- Carries a sweeper's side brush with its motor, and swings to lift it. One design has to serve left and right: 4,000 a year.
- Datum: brush axis at the top face of its bearing housing; y to the rear, z up.
- Housing: 84 mm across, four M4 and two 4 mm dowels on a 75 mm circle; the spindle comes up through its middle.
- Motor: on top, axis at y 63, 22 mm pilot, four M4 on a 35 mm circle. A gear pair joins it to the brush, so this distance must hold.
- Gear case below: two M4 at x ±23.5, y 50.5.
- Pivot: a 14 mm sleeve along x at y 114, z 18.
- Lift: a 5 mm crank pin, swinging at radius 8 about y 26, z 23.5, pushes up from below. The crank is on the wall at 61 mm, and its pin's free length lies 37.5 to 47.5 mm from the brush axis. The brush must be free to ride higher.
- Frame walls: 49 mm from the axis on one side, 61 on the other, swapped on the other hand.
- Frame floor above: its underside slopes from z 50 over the brush axis to z 47 over the pivot, with a 56 mm hole for the motor.
- Head about 3 kg; brush torque to 6 N m.

As the narrow side changes with the hand, the arm is symmetrical and 88 mm wide, 5 mm clear of the nearer wall. It is one piece of 3 mm S235, laser-cut and bent to a channel: a flat plate for housing and motor, and two upright lugs that stiffen it and hold the pivot sleeve, which is welded in.

Each lug runs forward as a finger, 13 mm deep, with its underside at z 26; on either hand, the finger next to the crank rests on its pin. Nothing holds it down, so the brush can ride up. At 88 mm from the pivot, the 8 mm crank swings the arm about 5° each way.

The gears' distance hangs on two features of the arm: the near dowel's hole and the motor's 22 mm seat, reamed in one jig. The far dowel stands in a slot that points to the near one, so it stops rotation without fighting it. A 62 mm hole clears the spindle.

The model, in build123d:

```python
"""Brush arm. A plate with two lugs; a lug's finger lies on the crank pin, so that the brush can ride up until the finger meets the frame's floor.

The origin is on the brush axis, 66 below the brief's datum: the housing's top face is at z = 66 here.
"""

import math
from build123d import *

CUT = Mode.SUBTRACT
SIDES = (1, -1)  # left, right


def sin(degrees):
    return math.sin(math.radians(degrees))


def cos(degrees):
    return math.cos(math.radians(degrees))


def tan(degrees):
    return math.tan(math.radians(degrees))


def on_x(x):
    """Sketch plane with the axes y, z; it faces +x."""
    return Plane.YZ.offset(x)


def on_y(y):
    """Sketch plane with the axes x, z; it faces the nose."""
    return Plane.XZ.offset(-y)


def on_z(z):
    return Plane.XY.offset(z)


def both(half):
    """A symmetric outline from its half at +u."""
    return [*half, *((-p[0], *p[1:]) for p in reversed(half) if p[0])]


def pairs(points):
    return [(side * p[0], *p[1:]) for p in points for side in SIDES]


def ring_of(diameter, count, start=0, at=(0, 0)):
    return [(at[0] + diameter / 2 * cos(start + 360 * k / count), at[1] + diameter / 2 * sin(start + 360 * k / count)) for k in range(count)]


def rect(u0, u1, v0, v1, radius=0):
    return [(u0, v0, radius), (u1, v0, radius), (u1, v1, radius), (u0, v1, radius)]


def centred(u, v, radius=0, at=(0, 0)):
    return rect(at[0] - u / 2, at[0] + u / 2, at[1] - v / 2, at[1] + v / 2, radius)


PLATE = 3
MODULE = 1.5
SPINDLE_TEETH = 64
PINION_TEETH = 20
GEAR_CENTRES = MODULE * (SPINDLE_TEETH + PINION_TEETH) / 2
ARM_Z = 66
ARM_HALF = 44
ARM_PIVOT = (114, 84)
ARM_FINGER = (26, 92)
HOUSING_SCREWS, BRUSH_MOTOR_SCREWS = ring_of(75, 4, 45), ring_of(35, 4, 45, (0, GEAR_CENTRES))
HOUSING_DOWELS = ring_of(75, 2, 90)
MOTOR_PILOT = 22
DOWEL_SLOT = (4.2, 6, 2.09)  # the far dowel stands in a slot that points to the near one
CASE_SCREWS = pairs([(23.5, 50.5)])
CRANK_R = 8


def corners(points, grow=0.0):
    """The corners (u, v, radius) of an outline, anticlockwise and moved outward by grow."""
    if sum(a[0] * b[1] - b[0] * a[1] for a, b in zip(points, [*points[1:], points[0]])) < 0:
        points = points[::-1]
    out = []
    for k, p in enumerate(points):
        here = Vector(*p[:2])
        a, b = (here - Vector(*points[k - 1][:2])).normalized(), (Vector(*points[(k + 1) % len(points)][:2]) - here).normalized()
        here += Vector(a.Y + b.Y, -a.X - b.X) * (grow / (1 + a.dot(b)))
        out.append((here.X, here.Y, max(p[2] + math.copysign(1, a.cross(b).Z) * grow, 0.4) if len(p) > 2 and p[2] else 0))
    return out


def outline(points, plane=Plane.XY, grow=0.0):
    """A sketch of straight lines through the corners (u, v) or (u, v, radius)."""
    points, bends, edges = corners(points, grow), [], []
    for k, (u, v, radius) in enumerate(points):
        here = Vector(u, v)
        a, b = (Vector(*points[k - 1][:2]) - here).normalized(), (Vector(*points[(k + 1) % len(points)][:2]) - here).normalized()
        half = a.get_angle(b) / 2
        bends.append([here + a * (radius / tan(half)), here + (a + b).normalized() * (radius / sin(half) - radius), here + b * (radius / tan(half))] if radius else [here])
    for bend, after in zip(bends, [*bends[1:], bends[0]]):
        edges += [Edge.make_three_point_arc(*bend)] if len(bend) > 1 else []
        edges += [Edge.make_line(bend[-1], after[0])] if (bend[-1] - after[0]).length > 1e-5 else []
    return plane * Face(Wire(edges))


def discs(spots, diameter, plane=Plane.XY):
    return [plane * Face(Wire.make_circle(diameter / 2, Plane((*spot[:2], 0)))) for spot in spots]


def folded(path, thickness, plane):
    """The section of a strip bent at an inner radius of one thickness; the path is its face on the right of the way."""
    near, far = [], []
    for k, p in enumerate(path):
        a = (Vector(*path[max(k, 1)]) - Vector(*path[max(k, 1) - 1])).normalized()
        b = (Vector(*path[k + 1]) - Vector(*p)).normalized() if k + 1 < len(path) else a
        inner = Vector(*p) + Vector(-a.Y - b.Y, a.X + b.X) * (thickness / (1 + a.dot(b)))
        radii = (0, 0) if k in (0, len(path) - 1) else (2 * thickness, thickness) if a.cross(b).Z > 0 else (thickness, 2 * thickness)
        near.append((*p, radii[0]))
        far.append((inner.X, inner.Y, radii[1]))
    return outline(near + far[::-1], plane)


SLEEVE_D = 14

top, start, root, end = ARM_FINGER[1] + 13, ARM_FINGER[0] - 2 * CRANK_R, ARM_FINGER[0] + 7, ARM_PIVOT[0] + 11
with BuildPart() as arm:
    extrude(folded([(-ARM_HALF, top), (-ARM_HALF, ARM_Z), (ARM_HALF, ARM_Z), (ARM_HALF, top)], PLATE, on_y(start)), start - end)
    extrude(outline(rect(0, root, ARM_Z - 5, ARM_FINGER[1], 3), on_x(0)), ARM_HALF, both=True, mode=CUT)
    extrude(outline(both([(ARM_HALF - 7, -45, 16), (ARM_HALF - 7, root)]), on_z(ARM_Z)), PLATE)
    for diameter, spots in ((62, [(0, 0)]), (MOTOR_PILOT, [(0, GEAR_CENTRES)]), (4, HOUSING_DOWELS[:1]), (4.5, HOUSING_SCREWS + BRUSH_MOTOR_SCREWS + CASE_SCREWS)):
        extrude(discs(spots, diameter, on_z(ARM_Z)), PLATE, mode=CUT)
    extrude(outline(centred(*DOWEL_SLOT, HOUSING_DOWELS[1]), on_z(ARM_Z)), PLATE, mode=CUT)
    extrude(discs([ARM_PIVOT], SLEEVE_D + 0.2, on_x(0)), ARM_HALF, both=True, mode=CUT)

result = arm.part
```
